We need the right-hand leg frame of a small helicopter's welded landing gear. It rises from the skid, arches over the end of the fuel tank and comes down to the skid again. Coordinates are x forward, y left, z up, from the floor midway between the masts, in mm.

- Skid: a 22 mm tube along x at y = -360, z = 11; feet at x = -192 and 428.
- Two 22 mm cross tubes butt against it from inside, their axes ending at (-93, -216, 281) and (205, -216, 283).
- Frame: three M6 screws along y, in sleeves 10 mm across, at (-93, 435), (-30, 551) and (124, 435) in x and z.
- Tank end: an arch of 73 mm radius round x = 2, z = 462.

A hard landing puts 0.71 kN upward on each foot, and the hoop must spring back. Wet grass and stones. 40 a year.

The feet stand 144 mm outside the upper part, and this sideways splay alone bends each leg by 0.71 kN x 144 mm = 103 N m. In a 22 x 1.2 mm tube that is 265 MPa. Mild steel would stay bent; 42CrMo4, hardened and tempered after welding, springs back.

One length of tube makes the whole hoop, so no butt weld sits in the arch. The upper part lies in the plane y = -216, through both cross-tube joints and all three screws. The arch has a 95 mm centreline radius, which leaves 11 mm to the tank. Below the cross tubes, two bends of 44 mm radius, twice the tube's diameter, splay the legs out to the feet.

Each foot is notched to the skid's 22 mm round, so that it sits close for welding. Three 10.2 mm holes right through the tube take the sleeves, which keep the screws from crushing it.

Each leg has a 3 mm vent hole through the wall of its underside, 40 mm up the leg from the skid's axis, where the bending is small. Without vents the hoop would be a sealed tube once its feet and sleeves are welded: at 850 °C the air in it would reach nearly four times its pressure, and quench oil that seeped in through a pinhole could spurt out burning in the tempering furnace. The cross tubes, which the hoops' walls shut at both ends, need two such holes each, halfway up their sides and clear of bends and welds. Quench oil gets in through all these holes, so the landing gear must be tipped until it has drained, and its tubes washed out, before it goes into the tempering furnace. The holes are plugged after tempering, to keep the wet out. The cross tubes don't have their holes yet: their designer is asked for them, as this model shows the hoop alone.

The model, in build123d:

```python
"""Right hoop."""

import math
from collections import namedtuple
from functools import cache
from build123d import *

TUBE_D, TUBE_WALL, BEND_R, TRACK = 22, 1.2, 44, 720
SKID_FROM = -318
SKID_KNEE = 520
FEET_X, KINKS_Z, HOOP_Y, HOOP_X, HOOP_Z, HOOP_R, HOOP_RAKE = (-192, 428), (250, 262), 216, 2, 462, 95, 28
HOOP_BOLT_Z, HOOP_BOLT_ANGLE = 435, 110
FERRULE_D = 10
VENT_D, VENT_UP = 3, 40  # its place counts up the leg from the skid's axis
Y, Z = Vector(0, 1, 0), Vector(0, 0, 1)
UP = (Align.CENTER, Align.CENTER, Align.MIN)
Drilling = namedtuple("Drilling", "at along d depth kind pilot pilot_depth")


def sin(degrees):
    return math.sin(math.radians(degrees))


def cos(degrees):
    return math.cos(math.radians(degrees))


def tan(degrees):
    return math.tan(math.radians(degrees))


def drilled(at, along, d, depth):
    return Drilling(Vector(at), Vector(along), d, depth, "drill", d, depth)


def drill(holes):
    """Cuts holes into the part that is being built: the thread or reamed length, the pilot and its point."""
    for h in holes:
        with Locations(Plane(h.at, z_dir=h.along)):
            Cylinder(h.d / 2, h.depth, align=UP, mode=Mode.SUBTRACT)
            if h.kind != "drill":
                Cylinder(h.pilot / 2, h.pilot_depth, align=UP, mode=Mode.SUBTRACT)
                with Locations((0, 0, h.pilot_depth)):
                    Cone(h.pilot / 2, 0, 0.3 * h.pilot, align=UP, mode=Mode.SUBTRACT)


def disc(d, start, end, at=Location(), mode=Mode.ADD):
    """A cylinder along z of that place, in the part that is being built."""
    with Locations(at * Pos(0, 0, min(start, end))):
        Cylinder(d / 2, abs(end - start), align=UP, mode=mode)


def mirrored(piece, plane=Plane.XZ):
    with BuildPart() as other:
        mirror(piece, plane)
    return other.part


ALONG_X = Rot(0, 90, 0)
HOOP_REAR = HOOP_X - HOOP_R
HOOP_PEAK = HOOP_Z + HOOP_R / tan(HOOP_RAKE / 2)  # where the hoop's two straights would meet


def hoop_front(z):
    return HOOP_REAR + (HOOP_PEAK - z) * tan(HOOP_RAKE)


HOOP_BOLTS = [(HOOP_REAR, HOOP_BOLT_Z), (HOOP_X + HOOP_R * cos(HOOP_BOLT_ANGLE), HOOP_Z + HOOP_R * sin(HOOP_BOLT_ANGLE)), (hoop_front(HOOP_BOLT_Z), HOOP_BOLT_Z)]
NOTCH_D, NOTCH_BACK = TUBE_D, 6  # a notched tube is cut this much short of the other's axis


def hoop_path(side):
    points = [(FEET_X[0], TRACK / 2, TUBE_D / 2), (HOOP_REAR, HOOP_Y, KINKS_Z[0]), (HOOP_REAR, HOOP_Y, HOOP_PEAK), (hoop_front(KINKS_Z[1]), HOOP_Y, KINKS_Z[1]), (FEET_X[1], TRACK / 2, TUBE_D / 2)]
    return [Vector(x, side * y, z) for x, y, z in points], [BEND_R, HOOP_R, BEND_R]


def hoop_holes(side):
    return [drilled((x, side * (HOOP_Y + TUBE_D / 2 + 0.5), z), -Y * side, FERRULE_D + 0.2, TUBE_D + 1) for x, z in HOOP_BOLTS]


def vent_holes(side):
    """One through the underside of each leg, for the hardening; they are plugged after tempering."""
    (heel, rear, _, front, toe), holes = hoop_path(side)[0], []
    for foot, knee in ((heel, rear), (toe, front)):
        up = (knee - foot).normalized()
        under = (up * up.Z - Z).normalized()
        holes.append(drilled(foot + up * VENT_UP + under * (TUBE_D / 2 + 0.5), -under, VENT_D, TUBE_WALL + 1))
    return holes


def shortened(points, radii):
    return [points[0] + (points[1] - points[0]).normalized() * NOTCH_BACK, *points[1:-1], points[-1] + (points[-2] - points[-1]).normalized() * NOTCH_BACK], radii


def bent_tube(points, radii, d=TUBE_D, wall=TUBE_WALL):
    """Sweeps the tube along its straights and bends, in the part that is being built."""
    edges, here = [], points[0]
    for a, b, c, r in zip(points, points[1:], points[2:], radii):
        into, out = (b - a).normalized(), (c - b).normalized()
        back = r * tan(into.get_angle(out) / 2)
        edges += [Edge.make_line(here, b - into * back), Edge.make_tangent_arc(b - into * back, into, b + out * back)]
        here = b + out * back
    with BuildSketch(Plane(points[0], z_dir=points[1] - points[0]).rotated((0, 0, 0)), mode=Mode.PRIVATE) as section:
        Circle(d / 2)
        Circle(d / 2 - wall, mode=Mode.SUBTRACT)
    sweep(section.sketch, Wire(edges + [Edge.make_line(here, points[-1])]))


@cache
def make_left_hoop():
    with BuildPart() as hoop:
        bent_tube(*shortened(*hoop_path(1)))
        disc(NOTCH_D, SKID_FROM, SKID_KNEE, Pos(0, TRACK / 2, TUBE_D / 2) * ALONG_X, Mode.SUBTRACT)
        drill(hoop_holes(1) + vent_holes(1))
    return hoop.part


@cache
def make_right_hoop():
    return mirrored(make_left_hoop())


result = make_right_hoop()
```
